This tray closes the underside of a 97 g quadcopter, carries its video board and is the foot it lands on. From the tray's centre at floor level, the board is 29.5 mm square and 1 mm thick, with its underside at 5 mm and a shield 2 mm deep beneath; M2 thread-forming screws come down through its holes on a 25.5 mm square and end 1 mm above the floor. A second board begins at 9.3 mm. Opposite the middle of each side, 42.5 mm out, stands a propeller of 25.4 mm radius, with blade tips between 4 and 5 mm high. A 1.3 mm camera cable leaves one side and a 0.8 mm aerial lead another, both above the board. The board gives off 4 W and needs air. 2,000 a year are built.

The tray is 31.8 mm square and 8.5 mm high, with 1 mm walls that locate the board with about 0.1 mm play. Four bosses, 4.9 mm across, carry the board at 5 mm. Their 1.6 mm pilots, countersunk 0.3 mm deep, give the screws 3.7 mm of thread.

Plain sides would stand only 1.2 mm from the propeller discs. Below the rim each side is hollowed to 13.2 mm from the centre, which leaves 3.9 mm at floor level. The hollow cuts right through the wall, so every side becomes a window that lets air to the board, as does an 8 mm square opening in the floor. The corners stay as posts and feet.

The two cables drop into open notches in the rim, so their plugs need no threading through holes.

PA6 is tough enough for hard landings and takes formed threads. The windows' edges lean 5°, so core and cavity of the injection mould shut on them and no slides are needed.

CAD program (build123d, mm):

```python
"""Bottom cover."""

import math
from build123d import *

STACK_PITCH = 25.5
STACK_R = STACK_PITCH / math.sqrt(2)
M2_PILOT = 1.6
DRAFT = 0.75
CAMERA_CABLE_D = 1.3
VIDEO_Z = 5
CAMERA_SOCKET = (-1.4, -6.8)
COAX_D = 0.8
COAX_EXIT_Y = 9.3
COVER_HALF, COVER_WALL, COVER_FLOOR, COVER_BAND = 15.9, 1, 1.1, 2.3
COVER_BOSS, COVER_SLOT, COVER_SIDE_R = 4.9, 0.6, 50
COVER_RIM_Z, COVER_H, COVER_POST, COVER_WAIST, COVER_WINDOW = 6.4, 8.5, 3.8, 13.2, 8
SHUT_OFF = 5  # lean of the side windows' edges, on which the mould's halves shut
NOTCH_Z = 7.3  # floor of the rim's two cable notches


def cover_hollow(inset=0):
    """What one hollow side takes from the cover, to clear a prop; inset moves it inward."""
    post = COVER_HALF - COVER_POST
    with BuildSketch() as hollow:
        with Locations((COVER_WAIST - inset + COVER_SIDE_R, 0)):
            Circle(COVER_SIDE_R)
        Rectangle(2 * COVER_HALF + 2, 2 * post, mode=Mode.INTERSECT)
    return hollow.sketch


def cover_sides():
    """What the four hollow sides take from the cover. Between floor and rim they end at the leaning faces of the windows."""
    inner = COVER_HALF - COVER_WALL - (COVER_H - COVER_RIM_Z) * math.tan(math.radians(DRAFT))
    with BuildPart() as sides:
        with BuildSketch():
            with PolarLocations(0, 4):
                add(cover_hollow())
        extrude(amount=COVER_RIM_Z, taper=DRAFT)
        with BuildSketch(Plane.XY.offset(COVER_RIM_Z)):
            Rectangle(2 * inner, 2 * inner)
        extrude(amount=COVER_BAND - COVER_RIM_Z, taper=SHUT_OFF, mode=Mode.SUBTRACT)
    return sides.part


def cover_room():
    """The inside of the cover: the room for the video board, and the dished floor."""
    inner = COVER_HALF - COVER_WALL
    with BuildPart() as room:
        with BuildSketch(Plane.XY.offset(COVER_H)):
            RectangleRounded(2 * inner, 2 * inner, inner - STACK_PITCH / 2)
        extrude(amount=COVER_BAND - COVER_H, taper=DRAFT)
        with BuildSketch(Plane.XY.offset(COVER_BAND)):
            Rectangle(2 * inner - 2, 2 * inner - 2)
            with PolarLocations(0, 4):
                add(cover_hollow(1), mode=Mode.SUBTRACT)
            with GridLocations(STACK_PITCH, STACK_PITCH, 2, 2):
                Circle(COVER_BOSS / 2 + 0.2, mode=Mode.SUBTRACT)
            RectangleRounded(COVER_WINDOW + 2, COVER_WINDOW + 2, 1.5, mode=Mode.SUBTRACT)
        extrude(amount=COVER_FLOOR - COVER_BAND)
        fillet(room.edges().group_by(Axis.Z)[0], 0.4)
    return room.part


with BuildPart() as cover:
    with BuildSketch(Plane.XY.offset(COVER_RIM_Z)) as rim:
        RectangleRounded(2 * COVER_HALF, 2 * COVER_HALF, COVER_HALF - STACK_PITCH / 2)
    extrude(amount=COVER_H - COVER_RIM_Z)
    extrude(rim.sketch, -COVER_RIM_Z, taper=DRAFT)
    add(cover_room(), mode=Mode.SUBTRACT)
    chamfer(cover.faces().sort_by(Axis.Z)[-1].inner_wires()[0].edges(), 0.3)
    for wall, at, d in ((Plane.XZ, CAMERA_SOCKET[0], CAMERA_CABLE_D), (Plane.YZ, COAX_EXIT_Y, COAX_D + 0.2)):  # open notches; the second board lies 0.8 above the rim
        with BuildSketch(wall.offset(COVER_HALF + 1)):
            with Locations((at, NOTCH_Z)):
                RectangleRounded(d, 4, d / 2 - 0.05, align=(Align.CENTER, Align.MIN))
        extrude(amount=-COVER_WALL - 1.5, mode=Mode.SUBTRACT)
    with BuildSketch(Plane.XY.offset(COVER_BAND)):
        with GridLocations(STACK_PITCH, STACK_PITCH, 2, 2):
            Circle(COVER_BOSS / 2)
    extrude(amount=VIDEO_Z - COVER_BAND)
    add(cover_sides(), mode=Mode.SUBTRACT)
    with BuildSketch():
        RectangleRounded(COVER_WINDOW, COVER_WINDOW, 0.5)
    extrude(amount=COVER_BAND, mode=Mode.SUBTRACT)
    with BuildSketch():
        with PolarLocations(STACK_R - 0.7, 4, 45):
            SlotOverall(3.4, 2)
    extrude(amount=COVER_SLOT, mode=Mode.SUBTRACT)
    with Locations((0, 0, VIDEO_Z)):
        with GridLocations(STACK_PITCH, STACK_PITCH, 2, 2):
            CounterSinkHole(M2_PILOT / 2, M2_PILOT / 2 + 0.3, VIDEO_Z, 90)

result = cover.part
```
